Two of these hang from the lid of an electrics box and keep a 7.5 kg battery from jumping when the vehicle hits a bump of 3 g. That is 110 N upward on each.

With the lid closed, its underside is 50 mm above the battery's top. The lid is 2 mm mild steel sheet and is coated after this part has joined it. A foam pad of 66 x 16 x 6 mm goes between part and battery, and should be squeezed by about a third to take up play.

The battery's top also has a lifting strap and plugs. Around the pad's middle, an area of 80 x 30 mm is free. Both places are alike. We need 240 a year.

The gap is 50 mm and the foam should end near 4 mm, so the part stands 45.8 mm tall and squeezes the pad from 6 to 4.2.

A U of 2 mm DC01 does this with two bends: its legs reach up to the lid, where they are welded, and its back presses on the foam. The steel and thickness match the lid, which suits both the weld and the shared powder coat.

The back is 74 mm wide outside. The two bends take 4 mm each and leave exactly 66 mm of flat for the pad. At 20 mm deep it gives the foam 2 mm of margin on both sides and stays inside the free area. With 110 N spread along the back, bending is about 110 x 70 / 8 / 13.3 mm³ = 72 MPa, which soft sheet steel takes without a set.

CAD program (FreeCAD, mm):

```python
"""Pack holder. Welded under the lid, it presses a foam pad on the pack."""

import FreeCAD as App
import Part
from FreeCAD import Vector

BOX_H = 180
SHEET = 2
PACK_SIZE = (232, 137, 116)
MAT_T = 10
FOAM_T = 6
FOAM_L = 66
FOAM_W = 16
PACK_HOLDER_H = BOX_H - 2 * SHEET - MAT_T - PACK_SIZE[2] - 0.7 * FOAM_T


def rounded_block(width, depth, height, z, radius):
    """A block standing on z, with its two bottom edges along Y rounded."""
    block = Part.makeBox(width, depth, height, Vector(-width / 2, -depth / 2, z))
    edges = [e for e in block.Edges
             if abs(e.CenterOfMass.z - z) < 1e-6 and abs(e.CenterOfMass.y) < 1e-6]
    return block.makeFillet(radius, edges)


def channel(width, depth, height, thickness, radius=None):
    """A U with its back on z = 0; width is the outside."""
    radius = radius or thickness
    outside = rounded_block(width, depth, height, 0, radius + thickness)
    inside = rounded_block(width - 2 * thickness, depth, height, thickness, radius)
    return outside.cut(inside)


holder = channel(FOAM_L + 4 * SHEET, FOAM_W + 2 * SHEET, PACK_HOLDER_H, SHEET)

result = holder
Part.show(result)
```
